A toothed belt on a swinging transfer unit runs where hands reach in during setting. Design the cover that keeps fingers out of it. One per machine, 40 a year.

Datum is the motor's axis on the flat face that the belt drive stands on. The large pulley's axis is 115 mm above it. The flanges measure 37 mm across on the motor's pulley and 84.4 mm on the large one. Pulleys and shaft end reach 29 mm out from the face. The motor slides 2 mm down and 5 mm up for belt tension.

Two posts with M4 threads stand 45 mm out from the face, 38 mm left and right of the axis and 5 mm below it. The drive passes through a notch 118 mm wide. A turning hub sweeps past 189 mm above the datum. Beside the large pulley the face ends 40 mm from its axis.

The cover carries only its own weight, so thin sheet will do: 1.2 mm stainless 304, laser-cut and folded into a box with one open side. It needs no paint that screws and belt dust would mark.

It is 100 mm wide. Inside, 97.6 mm leaves 6.6 mm on each side of the large pulley's flange, and outside it clears the 118 mm notch by 9 mm a side. It is 207 mm high, from 37 mm below the motor's axis to 170 mm above. That covers the whole belt at either end of the motor's setting and stays 19 mm under the hub.

The front sheet seats on the two posts through 4.5 mm holes. The sides fold back 45 mm over the sheet, end 1.2 mm short of the face and so can't rock the cover. At the face's near edge a plain side would leave 8.8 mm open, and the large pulley's flange turns only 10 mm behind it. ISO 13857 asks for 80 mm behind a slot that wide, so that side has a lip 7 mm wide, folded inward along its rear edge. It leaves 3 mm open beside the face, 3.2 mm measured aslant, and behind a slot of up to 4 mm the standard asks for only 2 mm. The lip still passes the pulley's flange by 0.8 mm as the cover goes on. The cover with its lip is still to be tried with a test finger. The corners are relieved.

The model, in FreeCAD:

```python
"""Belt guard.

The origin is the middle of the front sheet's outer face, 66.5 mm above the motor's axis. y points down, and z toward the face
that the belt drive stands on. The heights in GUARD_Z and GUARD_FIX count from the floor, with the motor's axis at 905.
"""

import FreeCAD as App
import Part
from FreeCAD import Vector
import math

UP = Vector(0, 0, 1)
DOWN = Vector(0, 0, -1)
LEFT = Vector(-1, 0, 0)
CLEAR = {3: 3.4, 4: 4.5, 5: 5.5, 6: 6.6, 8: 9, 10: 11}
CAM_Y = 40
GUARD_W = 100
GUARD_Z = (868, 1075)
GUARD_DEEP = 45
GUARD_T = 1.2
GUARD_LIP = 7  # on the side at +x, where the face ends short of the cover
GUARD_FIX = ((CAM_Y - 38, 900), (CAM_Y + 38, 900))


def block(x, y, z):
    """A box. Each size is a span (from, to), or a width about the origin."""
    spans = [s if isinstance(s, tuple) else (-s / 2, s / 2) for s in (x, y, z)]
    return Part.makeBox(*(s[1] - s[0] for s in spans), Vector(*(s[0] for s in spans)))


def drill(mouths, out, d, depth):
    """Holes from a face that looks along out."""
    return [Part.makeCylinder(d / 2, depth, p, out * -1) for p in mouths]


def flange(edge, out, length, height, t, up=UP):
    """A square bend of inner radius t and its leg. edge is the middle of the outer corner."""
    along = out.cross(up)
    start = edge - along * (length / 2)

    def point(a, b):
        return start + out * a + up * b

    def bend(r):
        m = r * math.sqrt(0.5)
        return Part.Arc(point(-2 * t, 2 * t - r), point(-2 * t + m, 2 * t - m), point(-2 * t + r, 2 * t)).toShape()

    leg = Part.makePolygon([point(0, 2 * t), point(0, height), point(-t, height), point(-t, 2 * t)])
    end = Part.LineSegment(point(-2 * t, t), point(-2 * t, 0)).toShape()
    section = Part.Wire([bend(2 * t)] + leg.Edges + [bend(t), end])
    return Part.Face(section).extrude(along * length)


def pan(w, h, deep, t):
    """A sheet on z = 0 with four edges folded up and relieved corners."""
    sheet = block(w - 4 * t, h - 6 * t, (0, t))
    parts = [block(w - 6 * t, h - 4 * t, (0, t))]
    for s in (-1, 1):
        parts.append(flange(Vector(s * w / 2, 0, 0), Vector(s, 0, 0), h - 6 * t, deep, t))
        parts.append(flange(Vector(0, s * h / 2, 0), Vector(0, s, 0), w - 6 * t, deep, t))
    return sheet.multiFuse(parts).removeSplitter()


guard = pan(GUARD_W, GUARD_Z[1] - GUARD_Z[0], GUARD_DEEP, GUARD_T)
high, bend = GUARD_Z[1] - GUARD_Z[0] - 6 * GUARD_T, 2 * GUARD_T
guard = guard.cut(block((GUARD_W / 2 - bend, GUARD_W / 2), high, (GUARD_DEEP - bend, GUARD_DEEP)))  # makes room for the lip's bend
lip = flange(Vector(GUARD_W / 2, 0, GUARD_DEEP), UP, high, GUARD_LIP, GUARD_T, LEFT)  # keeps fingers off the large pulley
guard = guard.fuse(lip).removeSplitter()
for hole in drill([Vector(y - CAM_Y, sum(GUARD_Z) / 2 - z, 0) for y, z in GUARD_FIX], DOWN, CLEAR[4], GUARD_T):
    guard = guard.cut(hole)

result = guard
Part.show(result)
```
